- Turns a gearmotor's rotation into the stroke of a flat link that swings a thumb.
- Position zero is the end face of the motor's sleeve, on the shaft's axis.
- The shaft is 1.5 mm thick, with a flat 0.55 mm from the axis, and ends at -2.7; the motor's face is at -6.2.
- The sleeve has a 4.4 mm bearing bore from -6.2 to 0, with a recess of 6 mm and a 1.8 mm port at -4.6.
- The link runs between 4.8 and 5.9. Its eye turns on a bush held by an M1.6 screw that reaches 1.6 mm below 4.8.
- The link must travel 3.7 mm while the shaft turns 160 degrees.
- A blocked thumb can load the link with 70 N.
- Room round the axis: 3.7 mm radius.
- Make 5 a year.

A 160-degree turn that stops 10 degrees short of level at both ends moves the link by 2 × r × cos 10°. For 3.7 mm the arm is 1.9 mm. The M1.6 thread for the bush's screw goes straight into the lever's face, 2.4 mm deep.

Journal and lever are one piece of 303 stainless. The 4.36 mm journal and its 1.55 mm bore are turned on the end of a bar, the lever is milled there, and the piece is parted off. An M1.6 set screw under the port grips the shaft's flat.

The weak place is the neck between journal and lever, 3.6 mm thick. There 70 N acts about 4.6 mm away: 322 N mm over 4.6 mm³ is 70 MPa. The groove has a full 0.5 mm radius, but still raises that about 1.7 times at its root, to some 120 MPa. 303 yields at about 240 MPa, so the neck holds. Bore and thread both end short of it.

The model, in CadQuery:

```python
"""Crank."""

import math
import cadquery as cq

THREAD = 1.6
BREAK = 0.2
PLAY = 0.04  # of a running fit
NOSE_L = 6.2
HUB_GAP, HUB_D = 0.2, 4.4
HUB_BORE, HUB_BORE_L, HUB_SCREW_Y, HUB_TAP = 1.55, 3.6, -4.6, 2.4
HUB_END = HUB_GAP - NOSE_L
BRACKET_Y = (33, 47.7)
BARREL_PLAY = 0.2
CRANK_R, CRANK_END, CRANK_EYE = 1.9, 10, 1.4  # the crank stops CRANK_END degrees short of level
CRANK_NECK_D, CRANK_NECK_L = 3.6, 1
CRANK_TAP = 2.4
ROCKER_T = 1.9
LEVER_Y = BRACKET_Y[1] + BARREL_PLAY + ROCKER_T  # the crank's outer face, in the hand's frame
MOTORS = {  # in the hand's frame: x and y of the sleeve's end face, turn, motor's number; the crank is on "swing"
    "swing": (1.4, 45, 0, 4),
}
CRANK_L = LEVER_Y - MOTORS["swing"][1] - HUB_GAP


def sin(degrees):
    return math.sin(math.radians(degrees))


def cos(degrees):
    return math.cos(math.radians(degrees))


CRANK_ARM = (-CRANK_R * cos(CRANK_END), CRANK_R * sin(CRANK_END))  # x, z


def lever(plane, boss, eye, to):
    """Two circles and the tangents between them."""
    lean = math.degrees(math.acos((boss - eye) / math.hypot(*to)))
    middle = math.degrees(math.atan2(to[1], to[0]))
    a, b = (middle + side * lean for side in (-1, 1))
    return (
        plane.moveTo(boss * cos(a), boss * sin(a))
        .lineTo(to[0] + eye * cos(a), to[1] + eye * sin(a))
        .threePointArc(
            (to[0] + eye * cos(middle), to[1] + eye * sin(middle)),
            (to[0] + eye * cos(b), to[1] + eye * sin(b)),
        )
        .lineTo(boss * cos(b), boss * sin(b))
        .threePointArc((-boss * cos(middle), -boss * sin(middle)), (boss * cos(a), boss * sin(a)))
        .close()
    )


def hub(end):
    """A journal that runs in the sleeve's bearing bore, bored for the shaft and tapped for a set screw."""
    r, bore = (HUB_D - PLAY) / 2, HUB_BORE / 2
    journal = (
        cq.Workplane("XY")
        .polyline([
            (bore + BREAK, HUB_END),
            (r, HUB_END),
            (r, end),
            (0, end),
            (0, HUB_END + HUB_BORE_L),
            (bore, HUB_END + HUB_BORE_L),
            (bore, HUB_END + BREAK),
        ])
        .close()
        .revolve(360, (0, 0, 0), (0, 1, 0))
    )
    screw = cq.Workplane("YZ", origin=(r - HUB_TAP, HUB_SCREW_Y, 0)).circle(THREAD / 2).extrude(HUB_D)
    return journal.cut(screw)


neck = (
    cq.Workplane("XY")
    .moveTo((CRANK_NECK_D + CRANK_NECK_L) / 2, HUB_GAP + CRANK_NECK_L / 2)
    .circle(CRANK_NECK_L / 2)
    .revolve(360, (0, 0, 0), (0, 1, 0))
)
arm = lever(
    cq.Workplane("XZ", origin=(0, HUB_GAP + CRANK_NECK_L, 0)), HUB_D / 2, CRANK_EYE, CRANK_ARM
).extrude(-(CRANK_L - CRANK_NECK_L))
tap = (
    cq.Workplane("XZ", origin=(CRANK_ARM[0], HUB_GAP + CRANK_L, CRANK_ARM[1]))
    .circle(THREAD / 2)
    .extrude(CRANK_TAP)
)

result = hub(HUB_GAP + CRANK_NECK_L).cut(neck).union(arm).cut(tap)
```
